The moving end of a cable drag chain needs a support on a slider's carriage. The carriage's flat top has two M5 threads 16 mm apart along the track, 8 mm inside its rear edge; take the right-hand one as datum. The chain's tongue has two 3.4 mm holes, straight behind the datum at 29 and 51 mm, and is 3 mm thick. The tongue and last link are 30 mm wide and lie flat from 28 mm left to 8 mm right of the datum. A roller block stands 31 mm to the left and a brake screw 19 mm to the right. Chain and leads pull with up to 20 N in any direction. One is needed per slider, 60 a year.

Everything lies in one plane, so a flat plate does the job without a bend. It is laser-cut from 5052 sheet, 36 × 66 mm with 4 mm corners, and keeps 4 mm from the roller block.

The chain's screws set the thickness. Sheet of 5 mm gives an M3 thread ten turns, so no nuts are needed under the overhang, and an M3×8 screw through the 3 mm tongue ends flush. Strength follows easily: 20 N lifting at the chain's middle, 40 mm from the M5 screws, gives 0.8 Nm on a section modulus of 104 mm³ across their holes, or about 8 MPa. Two 5.5 mm holes take the M5 screws. The plate runs under the tongue and nearly all of the last link, so the chain can't droop beside it.

CAD program (FreeCAD, mm):

```python
"""Chain arm. x runs right along the track, y to the rear, z up from the carriage's top; the brief's datum is at (-17, 82, 0)."""

import FreeCAD as App
import Part
from FreeCAD import Vector

INCH = 25.4
DOWN = Vector(0, 0, -1)
SIDES = (-1, 1)
STUD_D = INCH * 3 / 8  # 3/8-16 UNC, the tripod and camera thread of ISO 1222
CLEAR = {2.5: 2.9, 3: 3.4, 4: 4.5, 5: 5.5, 6: 6.6, 8: 9, STUD_D: 10}
CHAIN_Y = 122
CHAIN_W = 30
CHAIN_PITCH = 20
CHAIN_TONGUE = 16
CHAIN_ARM_BOLTS = [(x, 82) for x in (-33, -17)]
LUG_IN = 74
CHAIN_ARM_T = 5
CHAIN_END_X = -25


def drilled(points, way, d, depth):
    return [Part.makeCylinder(d / 2, depth, Vector(*p), way) for p in points]


def chain_bolts(end_x):
    return [(end_x + CHAIN_TONGUE / 2, s * 11) for s in SIDES]


x0, x1 = CHAIN_END_X - CHAIN_PITCH + 1, CHAIN_END_X + CHAIN_TONGUE + 1
y0, y1 = LUG_IN, CHAIN_Y + CHAIN_W / 2 + 3
arm = Part.makeBox(x1 - x0, y1 - y0, CHAIN_ARM_T, Vector(x0, y0, 0))
arm = arm.makeFillet(4, [e for e in arm.Edges if e.BoundBox.ZLength > CHAIN_ARM_T / 2])

holes = drilled([(x, y, CHAIN_ARM_T) for x, y in CHAIN_ARM_BOLTS], DOWN, CLEAR[5], CHAIN_ARM_T)
holes += drilled([(x, CHAIN_Y + y, CHAIN_ARM_T) for x, y in chain_bolts(CHAIN_END_X)], DOWN, 3, CHAIN_ARM_T)
arm = arm.cut(holes)

result = arm
Part.show(result)
```
